Water has to cool a block inside a vacuum chamber and leave again through the same wall. A leak inside would ruin the run and the pump.

Datum: the chamber's axis, on the rear cap's inner face.

- The aluminium block is 88 wide, reaches 176 forward, and has its top 21.5 below the axis. A plate covers that top, so nothing may stand above it. The block can be grooved for this part.
- M4 screws pass down through the block at ±25 across, 32 and 70 forward, and at ±37, 168 forward.
- The cap is 20 thick. Two holes, ±36 across and 25.5 below the axis, seal with O-rings on a smooth round surface of 8.
- Outside, unions for 8 mm tube take hold up to 53 behind the datum.
- Water: 1 L/min at 20 °C, 3 bar at most. Heat: up to 150 W.
- 120 chambers a year, one each.

The surest way to have no leaking joint in the vacuum is to have no joint there. One drawn tube enters through the cap, turns in the block and comes out again, about 470 mm in all.

316L resists the water and keeps a hard, smooth surface for the O-rings. It conducts poorly, but the wall is thin: over 362 mm inside the chamber, 150 W costs 150 × 0.001 / (15 × 0.008) = 1.3 K if the heat enters all round. For that, heat-conducting vacuum epoxy must fill the groove round the tube, since an empty gap passes almost no heat in the vacuum.

- **Tube 8 × 1:** 3 bar inside and vacuum outside give 0.4 × 6 / 2 = 1.2 MPa. Through the bore of 6, 1 L/min runs at 0.6 m/s.
- **Legs 72 apart:** they line up with the cap's holes and pass the screws at ±25 with about 5 of metal between.
- **Turn 152 forward:** its outer edge stays 10 short of the front screws.
- **Two bends of radius 16,** twice the tube's diameter, with a straight of 40 between them.

CAD program (FreeCAD, mm):

```python
"""Cooling tube. Origin: 25.5 below the chamber's axis, on the rear cap's inner face; y points to the rear."""

import math

import FreeCAD as App
import Part
from FreeCAD import Vector

CASE = 500
PANEL_SET_BACK = 2
PANEL_OUT = CASE / 2 - PANEL_SET_BACK
RIM_PROUD = 8
RIM_Y = -PANEL_OUT - RIM_PROUD
CHAMBER_L = 214
CAP_Y = RIM_Y + CHAMBER_L
CAP_SPIGOT = 2
CAP_IN = CAP_Y - CAP_SPIGOT
COOLER_L = 176
WATER_D = 8
WATER_WALL = 1
WATER_BEND = 16
WATER_LEG = 36
WATER_TURN_Y = CAP_IN - COOLER_L + 24
WATER_UNION_Y = 15
UNION_WEB = 12


def cooling_path(origin_y, z):
    """The middle line of the U-tube."""
    turn, end = WATER_TURN_Y - origin_y, WATER_UNION_Y - UNION_WEB / 2 - origin_y
    return [
        Vector(-WATER_LEG, end, z),
        Vector(-WATER_LEG, turn, z),
        Vector(WATER_LEG, turn, z),
        Vector(WATER_LEG, end, z),
    ]


points = cooling_path(CAP_IN, 0)
d = WATER_D
wall = WATER_WALL
radius = WATER_BEND

along_x = Vector(radius, 0, 0)
along_y = Vector(0, radius, 0)
inset = radius * (1 - math.sqrt(0.5))  # from a corner to the middle of its bend, in x and y

left_bend = Part.Arc(
    points[1] + along_y,
    points[1] + Vector(inset, inset, 0),
    points[1] + along_x,
)
right_bend = Part.Arc(
    points[2] - along_x,
    points[2] + Vector(-inset, inset, 0),
    points[2] + along_y,
)
path = Part.Wire([
    Part.LineSegment(points[0], points[1] + along_y).toShape(),
    left_bend.toShape(),
    Part.LineSegment(points[1] + along_x, points[2] - along_x).toShape(),
    right_bend.toShape(),
    Part.LineSegment(points[2] + along_y, points[3]).toShape(),
])


def rod(diameter):
    """A solid round bar along the path."""
    profile = Part.Wire([Part.makeCircle(diameter / 2, points[0], points[1] - points[0])])
    return path.makePipeShell([profile], True, False)


tube = rod(d).cut(rod(d - 2 * wall))

result = tube
Part.show(result)
```
